A floor-standing oven rests on a rectangular welded base with a castor under each corner. This part is the base's long side, running from front to back.

- The base is 1,255 mm long outside. Its front and rear members are 50.8 mm square tubes, mitred at 45°, and this part closes the corners with them.
- Measured from the front outer face: castor pads, 60 mm square, are welded below at 45 and 1,210 mm; posts stand on top at 97 and 733 mm; two cross members for a pump butt against the inner side at 676 and 916 mm.
- With the door open, one side carries up to 4 kN. Take it all midway between the castors.
- Indoor use.
- 120 a year.

The job is a beam over 1,165 mm between castors, with closed corners and flat faces for posts and pads. A square tube does all of that from stock. I take 50.8 mm, so that the mitres meet the front and rear tubes edge to edge and leave no open ends.

The wall is 3 mm. With 4 kN at mid-span the bending moment is 4,000 × 1,165 / 4 = 1.17 kN·m. The section modulus is about 8,330 mm³, which gives 140 N/mm² against a yield of 235 for S235. The real load is spread over several posts, so the true figure is lower.

Making it is two 45° saw cuts, 1,255 mm apart over the long face. There are no holes: everything is welded on, and the part is coated with the finished frame.

CAD program (OpenSCAD, mm):

```openscad
// Plinth side: the long side of the base. It lies along x, with the middle of its length
// on x = 0, its outer face on y = 0 and its underside on z = 0. The front outer face, from
// which the brief measures, is at x = -length / 2 on the oven's right side, seen from the
// front, and at x = length / 2 on its left.

$fn = 96;

TUBE = 50.8;
BASE_WALL = 3;
DEPTH = 1270;
PLINTH_Y = 15;

length = DEPTH - PLINTH_Y;
eps = 1;

module oblong(width, height, radius) {
    offset(r = radius)
        square([width - 2 * radius, height - 2 * radius], center = true);
}

module box_tube(width, height, wall) {
    difference() {
        oblong(width, height, wall + 1);
        oblong(width - 2 * wall, height - 2 * wall, 1);
    }
}

// Extrudes a sketch in y and z.
module along_x(start, end) {
    translate([start, 0, 0])
        rotate([90, 0, 90])
            linear_extrude(height = end - start)
                children();
}

// Extrudes a sketch in x and y.
module along_z(start, end) {
    translate([0, 0, start])
        linear_extrude(height = end - start)
            children();
}

intersection() {
    along_x(-length / 2 - eps, length / 2 + eps)
        translate([TUBE / 2, TUBE / 2])
            box_tube(TUBE, TUBE, BASE_WALL);

    // Mitres both ends at 45 degrees.
    along_z(-eps, TUBE + eps)
        polygon([
            [-length / 2 - eps, -eps],
            [length / 2 + eps, -eps],
            [length / 2 - TUBE - eps, TUBE + eps],
            [TUBE + eps - length / 2, TUBE + eps]
        ]);
}
```
